- Traps a ring magnet in the rear of an air cylinder's piston and carries the rear end buffer.
- Datum: the piston's rear rim face. The piston offers a 57.2 mm bore 4.2 mm deep, then a 46.8 mm seat that ends at 5.4 mm.
- Magnet: 57 x 47 x 4 mm, brittle, in the wide bore.
- Buffer: elastic ring 42 x 24 x 6 mm with a half-round outer bead 1.8 mm wide at its back. Its back rests 2.5 mm inside the datum.
- An M8 low-head screw, head 13 x 5 mm, passes through into the piston rod and clamps with 7.5 kN. Its head must stay clear of the cylinder floor.
- The floor lies 3.5 mm behind the datum at rest, and comes 1.4 mm nearer in a hard stop of 9.2 kN on the buffer.
- It must not short-circuit the magnet's field.
- 1,500 a year.

Screw force and buffer blow should both pass straight into the piston and miss the magnet. A 46.74 mm hub therefore fills the magnet's bore and bears with its whole face on the piston's seat. The 57 mm flange leaves the magnet 0.2 mm of end play: trapped, not squeezed.

The flange stands 1.5 mm behind the piston, inside the 2.1 mm that remains in a hard stop. A pocket 42 mm across and 4 mm deep takes the buffer, with a 44 mm undercut at its foot for the bead. Metal 2.9 mm thick backs the buffer.

The screw head sinks 0.3 mm below the rear face, inside the buffer's bore, with 1.6 mm of hub under it that the piston supports.

Aluminium 6061-T6 leaves the field alone. Hub and flange are turned from bar, then the part is parted off and the pocket bored.

The part in build123d (millimetres):

```python
"""Magnet holder, drawn from its rear face, which lies 1.5 mm behind the datum; z points into the piston."""

from build123d import *

EDGE = 0.3  # edge break
CLEARANCE_HOLE = {6: 6.6, 8: 9}
BUFFER_D = 42
BUFFER_T = 6
BUFFER_PROUD = 2  # the hardest rated blow takes 1.4 of it
BUFFER_BEAD_T = 1.8  # half round
POCKET_DEPTH = BUFFER_T - BUFFER_PROUD
UNDERCUT_W = BUFFER_BEAD_T + 0.2
UNDERCUT_D = BUFFER_D + UNDERCUT_W
MAGNET_D = 57
MAGNET_BORE = 47
MAGNET_T = 4
HOLDER_FLANGE_T = 1.5
MAGNET_ROOM = MAGNET_T + 0.2  # the magnet is trapped, not squeezed
HUB_D = MAGNET_BORE - 0.2  # the hub carries the magnet and centres in the piston
HUB_PLAY = 0.06
HUB_DEPTH = 1.2  # its whole face bears on the piston, under both the screw and the buffer
HOLDER_H = HOLDER_FLANGE_T + MAGNET_ROOM + HUB_DEPTH
ROD_THREAD = 8
HEAD = {6: (10, 4, 4), 8: (13, 5, 5)}  # diameter, height, key
SINK_D = {6: 11, 8: 15}
SINK_DEPTH = {size: head[1] + 0.3 for size, head in HEAD.items()}


def half_section(*points):
    """Half of a round piece's section, through (diameter, z) points."""
    with BuildSketch(Plane.XZ) as section:
        with BuildLine():
            Polyline(*[(d / 2, z) for d, z in points], close=True)
        make_face()
    return section.sketch


def band(inner, outer, z, width):
    """The section of a ring or groove that starts at z."""
    return half_section((inner, z), (outer, z), (outer, z + width), (inner, z + width))


def rims(part, *places):
    """The circular edges at the (diameter, z) places."""
    return [edge for edge in part.edges().filter_by(GeomType.CIRCLE)
            if any(abs(2 * edge.radius - d) < 0.005 and abs(edge.arc_center.Z - z) < 0.005 for d, z in places)]


hub = HUB_D - HUB_PLAY
with BuildPart() as holder:
    revolve(half_section((0, 0), (MAGNET_D, 0), (MAGNET_D, HOLDER_FLANGE_T), (hub, HOLDER_FLANGE_T), (hub, HOLDER_H), (0, HOLDER_H)), Axis.Z)
    revolve(band(0, BUFFER_D, 0, POCKET_DEPTH), Axis.Z, mode=Mode.SUBTRACT)
    revolve(band(0, UNDERCUT_D, POCKET_DEPTH - UNDERCUT_W, UNDERCUT_W), Axis.Z, mode=Mode.SUBTRACT)
    with Locations(Rot(180, 0, 0)):
        CounterBoreHole(CLEARANCE_HOLE[ROD_THREAD] / 2, SINK_D[ROD_THREAD] / 2, SINK_DEPTH[ROD_THREAD])
    chamfer(rims(holder, (hub, HOLDER_H), (MAGNET_D, 0), (BUFFER_D, 0), (SINK_D[ROD_THREAD], POCKET_DEPTH)), EDGE)

result = holder.part
```
